- Holds a motor shaft's front bearing in its casing, and carries the seal that keeps gear grease out of the motor.
- Datum: the bearing's front face, z = 0, positive toward the gear.
- Bearing 30 × 42 × 7 mm; only its outer ring may be pressed.
- Casing: 42 mm bore, front face at z = 2.2 with a 1.2 mm chamfer for an O-ring of 1 mm cord. Three M3 threads at 27 mm radius.
- Shaft: 33 mm seal track, then a 44 mm flange from z = 6.5.
- Seal: 33 × 40 × 4 mm.
- The gear's fixed ring, 64 mm inside, begins at z = 5.5. Its turning cam begins at z = 10.
- Thrust from the gear: 280 N either way, at up to 3,600 rpm.
- 1,800 a year.

The bearing must not shift under 280 N, so the retainer has to press on it, not just cover it. Its nose, 42 mm across, reaches the outer ring before the flange reaches the casing, and 0.2 mm stays open there. Three M3 screws at 0.4 N m pull about 670 N each, so the ring is nipped with 2 kN.

The flange also squeezes the O-ring into the casing's chamfer, which closes the way round the outside. The seal is pressed into a 40 mm bore from the gear's side, up to a 1.5 mm lip.

The flange is 62 mm across, 1 mm clear of the gear's ring, and 3.6 mm thick. That leaves 0.5 mm to the shaft's flange, and the screw heads end 1 mm short of the cam.

It is a plain turned part in 6061, with three drilled holes.

CAD program (build123d, mm):

```python
"""Large bearing retainer. Here the bearing's front face lies at z = 63 and the gear toward -z, so the brief's z is 63 less the height here."""

import math
from collections import namedtuple
from types import SimpleNamespace as Sizes
from build123d import *

CLEAR = {2: 2.4, 2.5: 2.9, 3: 3.4, 4: 4.5, 6: 6.6, 8: 9}
SLIP = 0.02
Screws = namedtuple("Screws", "d length r count start seat mirrored", defaults=[False])
Race = namedtuple("Race", "name bore outside width")
LARGE_SEAM = Sizes(name="Large", dowels="Large", r=59.5, bore=49, inside=42.5, length=16, count=24, dowel=4, dowel_length=10, dowel_r=53.5, o_ring=(92, 2, 2.65))
HARNESS_PLUG = (10.2, 10, 5.2)
NOSE_RING = Sizes(cord=1, chamfer=1.2)
RETAINER_GAP = 0.2
LARGE = Sizes(
    name="Large", seam=LARGE_SEAM, out=72, branch=74, wall=4.5, rim=39.5, slant=25, blend=(66.5, 64, 85),
    barrel=[(-72, 59.3, 2), (-40, 61.3, 2), (-8, 62.5, 2), (20, 61.8, 2.02), (45, 59.3, 2.16), (62, 56.2, 2.36), (75, 53, 2.6)],
    cap_top=[], crown=(80, 43, 76, 37.6, 3, 35), cap_line=None, boss=10, cap_screw=12,
    # The drive, in heights from the middle of its band
    # Gear unit, motor and brake are sized after catalogue ones, with flanges and holes as ordered for this housing
    plate=(4, 11, 12), hub=41, pilot=12, tube_boss=25, washer=(0.4, 0.8, 1.6),
    ring=(42.5, 28), gear_r=46, gear_flange=(55, 25), ledge=36, spline=(32, 43, 53), spline_pilot=33.5, cup_boss=20,
    tube=(7, 8.5, 8.5, 8.95), tube_end=138.5, tube_seal=Race("seal", 18, 24, 3), guide=Sizes(deck=14, rim=23, slope=30, tie=19.5),
    shaft_bore=10, cam_pilot=14, shaft_flange=(22, 56.5), front_at=63, rotor_seat=13, rear_at=92, nut=14.3, tail=12, shaft_end=121.5, flat=0.7,
    front=Race("6806", 30, 42, 7), rear=Race("6805", 25, 37, 7), steady=Race("6703", 17, 23, 4), seal=Race("seal", 33, 40, 4), retainer=31, boss_ring=21,
    stator=(25, 40, 76, 92), winding=4, casing_end=98, cover_hub=22, lead_r=35.5, lead_d=1.8, notch=8,
    brake=(32, 117), magnet=(9.8, 17.2), sensor_r=13.48, board=Sizes(r=51, hole=9, flat=42, at=130, plugs=34, motor=47.6, brake=(-44, 0)), brake_lead=180,
    post=Sizes(d=3, r=36, flats=5.5, stud=5), standoff=Sizes(d=3, flats=5.5, stud=10), power_plug=("Harness plug", HARNESS_PLUG),
    flange_screws=Screws(6, 16, 26, 8, 0, 4), mount_screws=Screws(4, 16, 51, 16, 11.25, 17), spline_screws=Screws(4, 12, 38.5, 12, 15, 48.5),
    casing_screws=Screws(3, 55, 43, 2, 30, 102, True), shaft_screws=Screws(3, 12, 18.5, 4, 45, 44), retainer_screws=Screws(3, 10, 27, 3, 90, 57),
    cover_screws=Screws(3, 10, 43, 2, 90, 102), brake_screws=Screws(3, 16, 28, 3, 90, 114), board_screws=Screws(3, 6, 43, 2, 60, 131.6, True),
    wire=2.2, ratio=120, rated=140, peak=217, speed=180,
    gear="strain wave reducer unit, size 25, 120:1, with sealed crossed roller output bearing on a pitch circle of 85, 258 N m tilting", gear_grams=(620, 600, 250, 90, 180),
    motor="frameless servo motor 80 x 16, 48 V, 1.5 N m, 12 A, with winding thermistor", motor_grams=(480, 185),
    brake_name="spring-applied brake 64 x 15, 2 N m, 24 V 7 W", brake_grams=(260, 35))


def bevelled(profile):
    """The corners of a turned profile of (radius, height) points; a third number chamfers that corner."""
    points = []
    for before, corner, after in zip(profile[-1:] + profile, profile, profile[1:] + profile[:1]):
        for other in (before, after) if len(corner) > 2 else ():
            share = corner[2] / math.dist(corner[:2], other[:2])
            points.append(tuple(c + (o - c) * share for c, o in zip(corner[:2], other)))
        if len(corner) == 2:
            points.append(corner)
    return points


def section(profile):
    return Face(Wire.make_polygon([(r, 0, z) for r, z in bevelled(profile)]))


def turned(profile):
    with BuildPart() as part:
        revolve(section(profile), Axis.Z)
    return part.part


def ring(inner, outer, low, high):
    return [(inner, low), (outer, low), (outer, high), (inner, high)]


def circle_of(screws, z=None, up=False):
    """The places of a circle of screws; up turns their tips toward +z."""
    angles = [side * (screws.start + 360 * k / screws.count) for k in range(screws.count) for side in (1, -1)[:1 + screws.mirrored]]
    return [Rot(0, 0, angle) * Pos(screws.r, 0, screws.seat if z is None else z) * Rot(180 * up, 0, 0) for angle in angles]


def cut_at(tool, places):
    with Locations(*places):
        add(tool, mode=Mode.SUBTRACT, clean=False)


def bore(d, low, high):
    return turned(ring(0, d / 2, low, high))


def front_seat(j):
    """The radius to which casing and retainer cover the front bearing's outer ring, and the height of the casing's face."""
    return (j.front.bore + j.front.outside) / 4 + 1, j.front_at - 1 - NOSE_RING.chamfer


def bearing_retainer_profile(j):
    """Its flange stands off the casing, so its screws, at 0.4 N m, nip the front bearing with 2 kN against the cam's thrust of 280 N. The shaft seal is pressed in up to a lip."""
    (nose, face), under, pilot = front_seat(j), j.retainer_screws.seat, j.front.outside / 2 - SLIP
    seat, lip, flange, relief = j.seal.outside / 2, j.seal.bore / 2 + 1.2, face - RETAINER_GAP, j.front_at - 0.5
    return [(seat, under, 0.3), (j.retainer, under, 0.3), (j.retainer, flange), (pilot, flange), (pilot, j.front_at, 0.2), (nose, j.front_at), (nose, relief), (lip, relief),
            (lip, under + j.seal.width), (seat, under + j.seal.width)]


j = LARGE

with BuildPart() as retainer:
    revolve(section(bearing_retainer_profile(j)), Axis.Z)
    cut_at(bore(CLEAR[j.retainer_screws.d], 0, 10), circle_of(j.retainer_screws))

result = retainer.part
```
